The camera of a reception robot looks out through a plain hole in its white face. We need a trim piece that finishes the hole, shows visitors where the camera is and keeps wiping cloths off the lens.

Datum: the hole's centre on the face's front surface.

- Hole: 9.5 across, through a wall of 3 mm.
- Camera barrel: 6.6 across, fixed from behind, its tip level with the front surface. It must not be touched.
- Lens: 2 across, 0.8 below the barrel's tip. Its view, a cone of 90 degrees, stays free.
- The piece carries no load beyond wiping, but it must stay bright through years of it.
- 1,000 a year.

It is a small round piece that has to stay bright, so I turn it from aluminium 6061 bar and have it clear anodised, 10 µm thick and sealed. Bare metal would miss the need: cloths scratch it and alkaline cleaners dull it within the years. The film adds about 0.005 a side and leaves the fits as they are. Alkaline cleaners attack this film too, so I ask the writer of the robot's care instructions to call for a neutral one. Without that note the ring can still go dull. Paint or plating on plastic would wear at the rim.

A shank of 9.2 goes into the 9.5 hole and leaves 0.15 all round for glue, which is enough for a piece that is only wiped. It is 3 long, like the wall, so nothing sticks out behind. The flange is 12 across and hides the hole's edge by 1.25 all round.

The bore of 7 clears the barrel by 0.2 a side. The flange stands 1.4 proud, which holds a cloth off the lens. To keep the view free, the mouth is bevelled 0.8 and opens to 8.6. A 45 degree ray from the lens's edge is 1 + 2.2 = 3.2 mm off centre at the front, and the mouth's radius there is 4.3.

CAD program (CadQuery, mm):

```python
"""Camera ring, turned from aluminium 6061, then clear anodised 0.01 thick and sealed."""

import cadquery as cq

WALL = 3
CAMERA_BORE = 7
CAMERA_SHANK = 9.5
TRIM_D, TRIM_T, TRIM_EDGE, TRIM_MOUTH, GLUE_GAP = 12, 1.4, 0.4, 0.8, 0.15


def turned(*points):
    return cq.Workplane("XZ").polyline(points).close().revolve(360, (0, 0, 0), (0, 1, 0))


def trim_profile(bore, shank):
    r, s, b = TRIM_D / 2, shank / 2 - GLUE_GAP, bore / 2
    return [
        (b, -WALL),
        (s - 0.3, -WALL),
        (s, 0.3 - WALL),
        (s, 0),
        (r, 0),
        (r, TRIM_T - TRIM_EDGE),
        (r - TRIM_EDGE, TRIM_T),
        (b + TRIM_MOUTH, TRIM_T),
        (b, TRIM_T - TRIM_MOUTH),
    ]


result = turned(*trim_profile(CAMERA_BORE, CAMERA_SHANK))
```
